The fork joins a folding rotor arm to a survey quadcopter's body. Sizes in mm from the hinge axis, x outward, z up.

- Body plates at z 15.5 and −16.5, ending at x −12; M2.5 screws through both at x −40.5 and −19, y ±12.3.
- Pin, 3.96 diameter. The arm's tongues are 17.5 wide, with a 0.8 washer each side, and sweep radius 19.
- The open arm rises 3°; its 25-wide collar rests on the fork 6 from the axis, down to z −12.5. Folded, the collar fills x −12 to 13 above z 6; inboard of x −2.5 it narrows evenly, to 12 wide at x −12.
- Latch bar, 4.94 diameter, at x −15.5, z 3.5; slides 6 inboard, 2 outboard. Its −y end has a flat 1.8 above centre, which must stop it turning. Its wedge takes up only 0.14.
- Two springs, 4 diameter, at y ±4.2, reach from the bar to x −33.
- Cable bush, 14 diameter, 10 long, at z −7.5.
- Full lift: 300 N down on the bar, 322 N up on the pin.
- 480 a year.

Bearing faces on several sides must agree closely, so the fork is milled from solid 6061-T6 and anodised. Two 5.4 mm cheeks stand 19.2 mm apart, 0.1 mm more than tongues and washers. The pin presses on each with 161 / (4 × 5.4) = 7.5 MPa.

The bar bears on the slots' lower flanks. These and the front rest are held to ±0.03 mm from the pivot, because the wedge can take up only 0.14 mm. One slot has a low roof, 0.2 mm over the bar's flat, so the bar can't turn out of its springs.

A 10 mm web ties the cheeks together and holds the bush and spring pockets. Behind it, 8 mm high lugs take the inboard screws.

The front leans by the arm's 3°. Above the pivot the cheeks are cut back to x −12.5, where the folded collar stands. Inside corners of 5.5 mm in the side profile allow a stout cutter.

The model, in FreeCAD:

```python
"""Hinge fork."""

import math

import FreeCAD as App
import Part
from FreeCAD import Vector

SHEET = 1.5
DEPTH = 35  # top of the deck to underside of the bottom plate
INSIDE = DEPTH - 2 * SHEET
FLOOR_Z = SHEET - DEPTH
STUB_END = 143
PLAY = 0.2
PIVOT_R, PIVOT_Z = 155, -17  # hinge axis, from the body's middle and the deck's top; the fork's own origin is on this axis
DIHEDRAL = 3
PIN_D = 4
FORK_W, FORK_GAP, FORK_BACK = 30, 19.2, -45
FORK_TOP, FORK_BOTTOM = -SHEET - PIVOT_Z, FLOOR_Z - PIVOT_Z
FORK_WEB, FORK_LUG = (-34.5, -24.5), 8  # the web, and the height of the screw lugs behind it
FORK_SCREWS = [(x, y) for x in (-40.5, -19) for y in (-12.3, 12.3)]
FORK_DRILL = 6.3
WAY_D, FORK_WAY_Z = 14, -7.5  # cable way; its bush passes an XT30 plug
SHOULDER, CHIN = 6, 12.5  # pivot to the fork's front, on which the open arm rests, and to the foot of that face
SCOOP = (-12.5, 5.7)  # the cheeks make room here for the folded arm's collar
MILLED_R = 5.5  # inside corners of the side profile
CORNER_R = 1  # roots of the fork's cheeks
LEAD_IN = 0.3  # at the mouths of bores
BAR_D, BAR_PLAY, BAR_AT, BAR_TRAVEL = 5, 0.06, (-15.5, 3.5), 6  # the latch bar between the knobs
TAKE_UP = 2  # the slot runs on by this much, so that the wedge takes up scatter and wear
BAR_FLAT = 1.8
KEYED_R = 1.7
SPRING_Y = 4.2
SPRING_POCKET_D = 4.2
SPRING_FLOOR = -33
X, Y, Z = Vector(1, 0, 0), Vector(0, 1, 0), Vector(0, 0, 1)


def both_sides(x, y):
    return [(x, y), (-x, y)]


def rounded(corners):
    """A polygon in the XZ plane through (x, z) or (x, z, corner radius)."""
    points = [Vector(c[0], 0, c[1]) for c in corners]
    turns = []
    for i, (x, z, *radius) in enumerate(corners):
        corner = points[i]
        if radius:
            r = radius[0]
            back = (points[i - 1] - corner).normalize()
            ahead = (points[(i + 1) % len(points)] - corner).normalize()
            half = back.getAngle(ahead) / 2
            start = corner + back * (r / math.tan(half))
            end = corner + ahead * (r / math.tan(half))
            middle = corner + (back + ahead).normalize() * (r / math.sin(half) - r)
            turns.append((start, middle, end))
        else:
            turns.append((corner,))
    edges = []
    for i, turn in enumerate(turns):
        edges.append(Part.LineSegment(turns[i - 1][-1], turn[0]).toShape())
        if len(turn) == 3:
            edges.append(Part.Arc(*turn).toShape())
    return Part.Face(Part.Wire(edges))


def fork_profile():
    """The front leans by the dihedral and carries the open arm; the nose is round, and the folded arm stands in the scoop."""
    lean = math.radians(DIHEDRAL)
    front = lambda z: SHOULDER / math.cos(lean) - z * math.tan(lean)
    (scoop_x, scoop_z), low, high = SCOOP, FORK_BOTTOM + FORK_LUG, FORK_TOP - FORK_LUG
    return rounded([(FORK_BACK, FORK_BOTTOM), (STUB_END - PIVOT_R, FORK_BOTTOM), (front(-CHIN), -CHIN, 0.5), (front(scoop_z), scoop_z, SHOULDER),
                    (scoop_x, scoop_z, MILLED_R), (scoop_x, FORK_TOP), (FORK_BACK, FORK_TOP), (FORK_BACK, high),
                    (FORK_WEB[0] - CORNER_R, high, MILLED_R), (FORK_WEB[0] - CORNER_R, low, MILLED_R), (FORK_BACK, low)])


def latch_slot():
    """The wedged bar bears on its lower flank."""
    x, z = BAR_AT[0] + (TAKE_UP - BAR_TRAVEL) / 2, BAR_AT[1] + BAR_PLAY
    half, r = (BAR_TRAVEL + TAKE_UP) / 2, (BAR_D + BAR_PLAY) / 2
    left, right = x - half, x + half
    return Part.Face(Part.Wire([
        Part.LineSegment(Vector(left, 0, z - r), Vector(right, 0, z - r)).toShape(),
        Part.Arc(Vector(right, 0, z - r), Vector(right + r, 0, z), Vector(right, 0, z + r)).toShape(),
        Part.LineSegment(Vector(right, 0, z + r), Vector(left, 0, z + r)).toShape(),
        Part.Arc(Vector(left, 0, z + r), Vector(left - r, 0, z), Vector(left, 0, z - r)).toShape(),
    ]))


def keyed_slot():
    """In the other cheek: the same lower flank, and a low roof over the bar's flat."""
    low, high = BAR_AT[1] + (BAR_PLAY - BAR_D) / 2, BAR_AT[1] + BAR_FLAT + PLAY
    x = BAR_AT[0] + (TAKE_UP - BAR_TRAVEL) / 2
    half = (BAR_TRAVEL + TAKE_UP + BAR_D + 2 * PLAY) / 2
    return rounded([(x - half, low, KEYED_R), (x + half, low, KEYED_R), (x + half, high, KEYED_R), (x - half, high, KEYED_R)])


fork = fork_profile().translated(Y * (-FORK_W / 2)).extrude(Y * FORK_W)

cuts = []
for x in (FORK_WEB[0] - 40, FORK_WEB[1]):
    gap = Part.makeBox(40, FORK_GAP, 2 * INSIDE, Vector(x, -FORK_GAP / 2, -INSIDE))
    upright = [e for e in gap.Edges if abs(e.Length - 2 * INSIDE) < 1e-6]
    cuts.append(gap.makeFillet(CORNER_R, upright))
fork = fork.cut(cuts)

cuts = [Part.makeCylinder(PIN_D / 2, FORK_W, Y * (-FORK_W / 2), Y)]
for side in (-1, 1):
    cuts.append(Part.makeCone(PIN_D / 2 + LEAD_IN, PIN_D / 2, LEAD_IN, Y * (side * FORK_W / 2), Y * -side))
fork = fork.cut(cuts)

fork = fork.cut([latch_slot().extrude(Y * FORK_W), keyed_slot().extrude(Y * -FORK_W)])

cuts = [Part.makeCylinder(WAY_D / 2, FORK_WEB[1] - FORK_WEB[0] + 2, Vector(FORK_WEB[0] - 1, 0, FORK_WAY_Z), X)]
for y, z in both_sides(SPRING_Y, BAR_AT[1]):
    cuts.append(Part.makeCylinder(SPRING_POCKET_D / 2, FORK_WEB[1] - SPRING_FLOOR, Vector(SPRING_FLOOR, y, z), X))
for z in (FORK_TOP - FORK_DRILL, FORK_BOTTOM):
    for x, y in FORK_SCREWS:
        cuts.append(Part.makeCylinder(1.25, FORK_DRILL, Vector(x, y, z), Z))  # M2.5
fork = fork.cut(cuts)

result = fork.removeSplitter()
Part.show(result)
```
